- Closes the gap at the top of a robot's fixed column cover, and guides the cover that slides inside it.
- The fixed cover is a square tube, 208 mm inside with 5 mm corner radii and a 3 mm wall. Its top edge is z = 0.
- The sliding cover is 186 mm square with 8 mm corner radii, on the same axis. It moves 370 mm in all and passes right through.
- It must not jam if the sliding cover is pushed sideways by hand.
- Crumbs and dust should fall off, not collect on a ledge.
- Visible, white, indoors. 30 are needed a year.

The ring has to bridge 11 mm on each side between two square tubes. At 30 a year I print it in white PETG.

A lip 207.7 mm square fits the fixed tube with 0.15 mm a side and reaches 23 mm down, which gives a long glued joint and keeps the ring square. The opening is 188 mm, so the sliding cover has 1 mm all round. The opening's straight part is 10 mm high, so a cover pushed sideways meets a flat face and no sharp edge.

Above the tube the outside slopes inward over 8 mm of height, and dirt runs off. On the ring only a 1.5 mm land is left round the opening. But the tube's own top edge lies bare at the foot of the slope, and if it is left square it is a flat ledge 3 mm wide on which dirt collects. A brim on the ring could cover it, but would need supports in printing. So I ask the tube's designer for a 2.5 mm chamfer at 45° on the tube's outer top edge, cut before the ring is glued in. It carries the ring's slope on and leaves 0.5 mm flat. The tube is still drawn with a square edge, and until it has the chamfer, dirt collects there and that need is missed.

The piece is printed standing on its lip. The lip's wall is 3 mm, and from there the inside closes in at about 38° from upright along the sides and at up to 54° in the corners. In 0.15 mm layers a 0.4 mm line in the corners steps in by 0.21 mm and still rests by about half on the one below, so this needs no supports. A flat ceiling there would.

The model, in CadQuery:

```python
"""Low rim."""

import cadquery as cq


LOW_W = 214
MID_W = 186
SLEEVE_T = 3
SLEEVE_R = 8
RIM_RISE, RIM_LIP, RIM_GAP = 8, 16, 1
WALL = 3
PRINT_GAP = 0.3


def square(width, radius, z=0.0):
    outline = cq.Sketch().rect(width, width).vertices().fillet(radius)
    return outline.moved(cq.Location((0, 0, z)))


outer = LOW_W
inner = MID_W

plug, opening = outer - 2 * SLEEVE_T - PRINT_GAP, inner + 2 * RIM_GAP
lip = RIM_LIP + (plug - opening) / 2 - WALL

skirt = cq.Workplane("XY").placeSketch(square(plug, SLEEVE_R - SLEEVE_T, -lip)).extrude(lip)
rise = (
    cq.Workplane("XY")
    .placeSketch(
        square(plug, SLEEVE_R - SLEEVE_T),
        square(opening + 3, SLEEVE_R + RIM_GAP + 1.5, RIM_RISE),
    )
    .loft()
)
cavity = (
    cq.Workplane("XY")
    .placeSketch(
        square(plug - 2 * WALL, 3, -lip),
        square(plug - 2 * WALL, 3, -lip + RIM_LIP - 4),
        square(opening, SLEEVE_R + RIM_GAP, -2),
        square(opening, SLEEVE_R + RIM_GAP, RIM_RISE),
    )
    .loft(ruled=True)
)

result = skirt.union(rise).cut(cavity)
```
